The insulating body of a 200 V motor's power socket sits under a window in the rear bracket. Heights are from the motor axis; "ahead" is toward the shaft end from the window's centre.

- Window 7.2 mm along, 14.8 mm across. A rubber sleeve with a 1 mm wall lines it and presses down on the body at height 14.3 mm.
- Four contacts stand 2.2 mm apart, 1.1 mm behind centre: three 0.7 mm wires and one 0.6 mm earth strip.
- At height 10.6 mm the wires turn ahead, then rise to 13.5 mm toward a circuit board. The earth strip leaves sideways.
- Potting resin, poured later, ends 4.1 mm ahead and must anchor the body.
- The bracket slides on afterwards from behind. Its 2.7 mm wall ends up 4.6 mm behind centre and may be drilled to share the plug's push and pull.
- A bearing boss of 9.2 mm radius lies below.
- 60,000 a year.

All four contacts need insulation and a firm hold, so the body is moulded over them in flame-retardant PBT with 30 % glass. The parting lies at 10.6 mm, the level of the pegs and the earth strip. The wires leave the tongue's front at 13.5 mm, so the parting steps up to them at the tongue's two front corners, and that face is drafted by 1° up and down from 13.5 mm. Drafted from 10.6 mm like the other sides, it would lean back on the way up to the wires, an undercut of 2.9 × tan 1° = 0.05 mm for the lower mould half.

The block is 8 × 14.4 mm and spans heights 9.5 to 14.3 mm, just above the boss. Its 1.3 mm walls form the rim on which the sleeve seals. Each contact rises through a collar 1.3 mm across and 0.8 mm high. The surface path between two pins becomes 0.3 + 0.8 + 0.9 + 0.8 + 0.3 = 3.1 mm, against 1.5 mm straight through air.

A tongue 10.8 mm wide reaches 4.75 mm ahead, so its last 0.65 mm is cast into the resin. Two 2 mm pegs point backward, 4.8 mm either side of centre. Their ends taper over the last 0.8 mm to guide the bracket on, and its wall then takes part of the plug's force.

The model, in FreeCAD:

```python
"""Power socket."""

import FreeCAD as App
import Part
from FreeCAD import Vector
from math import radians, sqrt, tan

SIDE = 40
FLANGE_L = 6.8
X_FRAME = -FLANGE_L
SHOULDER_DEPTH = 4.3
SHEET_T, LAYERS = 0.35, 57  # the stator's steel sheets; the circuit board's place follows from their stack
STACK_L = SHEET_T * LAYERS
X_STACK = X_FRAME - SHOULDER_DEPTH
X_STACK_END = X_STACK - STACK_L
POST_H = 5.2
BOARD_T = 1
X_RING = X_STACK_END - POST_H
X_RING_BACK = X_RING - BOARD_T
TAIL_L = 0.6
X_WINDOW = -43.1
WINDOW_R = 1.3
X_PINS, PIN_D, PIN_PITCH, PIN_TIP = -44.2, 0.7, 2.2, 15.7  # 1.5 of air between the pins
PIN_LEVEL, TAIL_LEVEL, PIN_CRANK, PIN_BEND_R = 10.6, 13.5, 4.7, 0.8
PIN_TAIL, PIN_FAN = X_RING + TAIL_L - X_PINS, 5  # the tails spread by this angle each, so that their pads lie 1.6 apart
PIN_ROW = [((k - 1.5) * PIN_PITCH, (k - 1) * PIN_FAN) for k in range(3)]  # U, V, W; the fourth contact is the earth link's
HEADER_L, HEADER_W, HEADER_WALL = 8, 14.4, 1.3
HEADER_BASE, HEADER_FLOOR, HEADER_TOP = 9.5, 11.8, 14.3
PIN_COLLAR_D, PIN_COLLAR_H = 1.3, 0.8  # they make 3 mm of creepage from pin to pin
TONGUE_W, X_TONGUE = 10.8, X_RING_BACK - 1.1  # the tongue is cast into the encapsulation
PEG_Y = 4.8
PEG_D = 2
PEG_L = 2.9
EARTH_T, EARTH_Y, EARTH_TIP = 0.6, 1.5 * PIN_PITCH, PIN_TIP + 0.3  # it makes contact first
EARTH_ROOT_W = 1.4


def lean(depth, draft):
    """How far a drafted wall moves over a depth."""
    return depth * tan(radians(draft))


def prism(points, direction):
    """A polygon through points, extruded."""
    return Part.Face(Part.makePolygon(points + points[:1])).extrude(direction)


def rounded_rectangle(length, width, r, z):
    """A wire centred on the Z axis."""
    x, y, c = length / 2, width / 2, r * (1 - sqrt(0.5))
    return Part.Wire([curve.toShape() for curve in (
        Part.LineSegment(Vector(r - x, -y, z), Vector(x - r, -y, z)),
        Part.Arc(Vector(x - r, -y, z), Vector(x - c, c - y, z), Vector(x, r - y, z)),
        Part.LineSegment(Vector(x, r - y, z), Vector(x, y - r, z)),
        Part.Arc(Vector(x, y - r, z), Vector(x - c, y - c, z), Vector(x - r, y, z)),
        Part.LineSegment(Vector(x - r, y, z), Vector(r - x, y, z)),
        Part.Arc(Vector(r - x, y, z), Vector(c - x, y - c, z), Vector(-x, y - r, z)),
        Part.LineSegment(Vector(-x, y - r, z), Vector(-x, r - y, z)),
        Part.Arc(Vector(-x, r - y, z), Vector(c - x, c - y, z), Vector(r - x, -y, z)),
    )])


def drafted_block(length, width, r, z, z_end):
    """A rounded block that narrows by 1 degree from z to z_end."""
    d = lean(abs(z_end - z), 1)
    return Part.makeLoft([rounded_rectangle(length, width, r, z),
                          rounded_rectangle(length - 2 * d, width - 2 * d, r - d, z_end)], True, True)


def bent_wire(points, r):
    """A path through points, with its right-angled corners rounded."""
    edges, start = [], points[0]
    for before, corner, after in zip(points, points[1:], points[2:]):
        u = (before - corner).normalize()
        v = (after - corner).normalize()
        a, b = corner + u * r, corner + v * r
        middle = corner + (u + v) * (r * (1 - sqrt(0.5)))
        edges.append(Part.LineSegment(start, a).toShape())
        edges.append(Part.Arc(a, middle, b).toShape())
        start = b
    edges.append(Part.LineSegment(start, points[-1]).toShape())
    return Part.Wire(edges)


def make_power_pin():
    """Its corner is the origin: one leg stands up to the plug, the other runs forward under the socket's floor and cranks up to the board."""
    tail = TAIL_LEVEL - PIN_LEVEL
    points = [Vector(PIN_TAIL, 0, tail), Vector(PIN_CRANK, 0, tail), Vector(PIN_CRANK, 0, 0),
              Vector(0, 0, 0), Vector(0, 0, PIN_TIP - PIN_LEVEL)]
    profile = Part.Wire([Part.makeCircle(PIN_D / 2, points[0], Vector(1, 0, 0))])
    return bent_wire(points, PIN_BEND_R).makePipeShell([profile], True, False)


def power_socket_body():
    """Built upright, with X along the motor and its origin on the axis under the window."""
    tongue_l = X_TONGUE - X_WINDOW
    upper = drafted_block(HEADER_L, HEADER_W, WINDOW_R, PIN_LEVEL, HEADER_TOP)
    lower = drafted_block(HEADER_L, HEADER_W, WINDOW_R, PIN_LEVEL, HEADER_BASE)

    y = TONGUE_W / 2
    y_top = y - lean(HEADER_TOP - PIN_LEVEL, 1)
    y_base = y - lean(PIN_LEVEL - HEADER_BASE, 1)
    tongue = prism([Vector(0, -y_base, HEADER_BASE), Vector(0, y_base, HEADER_BASE), Vector(0, y, PIN_LEVEL),
                    Vector(0, y_top, HEADER_TOP), Vector(0, -y_top, HEADER_TOP), Vector(0, -y, PIN_LEVEL)],
                   Vector(tongue_l + 1, 0, 0))  # its front is cut to length below
    # the parting steps up to the wires at the tongue's front, so that face is drafted both ways from their level
    front = prism([Vector(tongue_l, -SIDE, TAIL_LEVEL), Vector(tongue_l - lean(TAIL_LEVEL, 1), -SIDE, 0),
                   Vector(SIDE, -SIDE, 0), Vector(SIDE, -SIDE, SIDE),
                   Vector(tongue_l - lean(SIDE - TAIL_LEVEL, 1), -SIDE, SIDE)],
                  Vector(0, 2 * SIDE, 0))
    tongue = tongue.cut(front)

    pegs = [socket_peg().translated(Vector(-HEADER_L / 2, peg_y, PIN_LEVEL)) for peg_y in (PEG_Y, -PEG_Y)]
    body = upper.fuse([lower, tongue] + pegs).removeSplitter()

    body = body.cut(drafted_block(HEADER_L - 2 * HEADER_WALL, HEADER_W - 2 * HEADER_WALL, 0.5, HEADER_TOP, HEADER_FLOOR))
    collars = [Part.makeCylinder(PIN_COLLAR_D / 2, PIN_COLLAR_H,
                                 Vector(X_PINS - X_WINDOW, (k - 1.5) * PIN_PITCH, HEADER_FLOOR)) for k in range(4)]
    return body.fuse(collars).removeSplitter()


def socket_peg():
    """It points to -X, with a long lead-in."""
    r = PEG_D / 2
    back = Vector(-1, 0, 0)
    shank = Part.makeCylinder(r, PEG_L - 0.8 + 0.5, Vector(0.5, 0, 0), back)
    tip = Part.makeCone(r, r - 0.4, 0.8, Vector(0.8 - PEG_L, 0, 0), back)
    return shank.fuse(tip)


def power_pin_places():
    """The three pins as they lie in the socket."""
    return [App.Placement(Vector(X_PINS - X_WINDOW, y, PIN_LEVEL), App.Rotation(Vector(0, 0, 1), fan)) for y, fan in PIN_ROW]


def make_earth_root():
    """The part of the earth link that lies in the socket: the root, which comes in from the side, and the contact."""
    x, finger = X_PINS - X_WINDOW - EARTH_T / 2, PIN_D / 2
    low, high = PIN_LEVEL - EARTH_ROOT_W / 2, PIN_LEVEL + EARTH_ROOT_W / 2
    root = prism([Vector(x, EARTH_Y - finger, low), Vector(x, HEADER_W, low), Vector(x, HEADER_W, high),
                  Vector(x, EARTH_Y + finger, high), Vector(x, EARTH_Y + finger, EARTH_TIP),
                  Vector(x, EARTH_Y - finger, EARTH_TIP)], Vector(EARTH_T, 0, 0))
    corner = Vector(x + EARTH_T / 2, EARTH_Y - finger, low)
    return root.makeFillet(0.3, [e for e in root.Edges if (e.CenterOfMass - corner).Length < 1e-4])


pin = make_power_pin()
pins = [pin.transformed(place.toMatrix()) for place in power_pin_places()]
socket = power_socket_body().cut(pins + [make_earth_root()])

result = socket
Part.show(result)
```
